- Fixes the top of a lifting screw to the underside of a sander's table. The screw stands still while a nut turns on it.
- Above: a flat steel bar, 76.2 mm wide and 25.4 mm thick, centred over the screw and solid there. Nothing may stand out between it and this part.
- Screw: S355, with a spigot 20 mm in diameter and 9 mm long above a shoulder of 25.4 mm. It must stand square to the bar.
- Round the screw: a rubber bellows, up to 54 mm across, ends against the underside.
- Load: up to 4.0 kN, pressing the screw up against the table.
- Torque: the nut tries to turn the screw with about 4,000 N × 12 mm × 0.18 = 8.6 N m (thread friction 0.15, plus the thread's slope).
- The table must come off for service.
- Unheated, dusty shop.
- Four to a machine, 600 a year.

A plain round flange does this, because the load only squeezes it between the screw's shoulder and the solid bar.

- **Bore, 20 mm:** the shoulder bears on the ring round it with 4,000 / (π/4 × (25.4² − 20²)) = 21 MPa, which S235 takes easily.
- **Thickness, 12 mm:** the spigot fills 9 mm. The last 3 mm make a recess for the weld, which then stays below the face that meets the bar.
- **Screws:** four M8 on a 70 mm circle. Set at 45°, they lie 24.7 mm either side of the bar's middle, well within its width. Their 13 mm heads clear the bellows by 35 − 6.5 − 27 = 1.5 mm. Against the torque each holds only 8.6 / (4 × 0.035) = 61 N.
- **Diameter, 88 mm:** leaves 2.5 mm outside the heads.
- **Material and process:** S235 bar welds well to the screw. Turning makes the faces square to the bore; the holes are drilled in a jig.

CAD program (CadQuery, mm):

```python
"""Lift flange."""

import cadquery as cq

CLEAR = {3: 3.4, 4: 4.5, 5: 5.5, 6: 6.6, 8: 9, 10: 11, 12: 13.5, 14: 15.5, 16: 17.5, 20: 22}  # ISO 273, medium
LIFT_FLANGE_PCD = 70
LIFT_FLANGE_T = 12

result = (
    cq.Workplane("XY")
    .circle(88 / 2)
    .extrude(-LIFT_FLANGE_T)
    .edges("%CIRCLE")
    .chamfer(0.5)
    .cut(cq.Workplane("XY").circle(20 / 2).extrude(-LIFT_FLANGE_T))
    .cut(
        cq.Workplane("XY")
        .polarArray(LIFT_FLANGE_PCD / 2, 45, 360, 4)
        .circle(CLEAR[8] / 2)
        .extrude(-LIFT_FLANGE_T)
    )
)
```
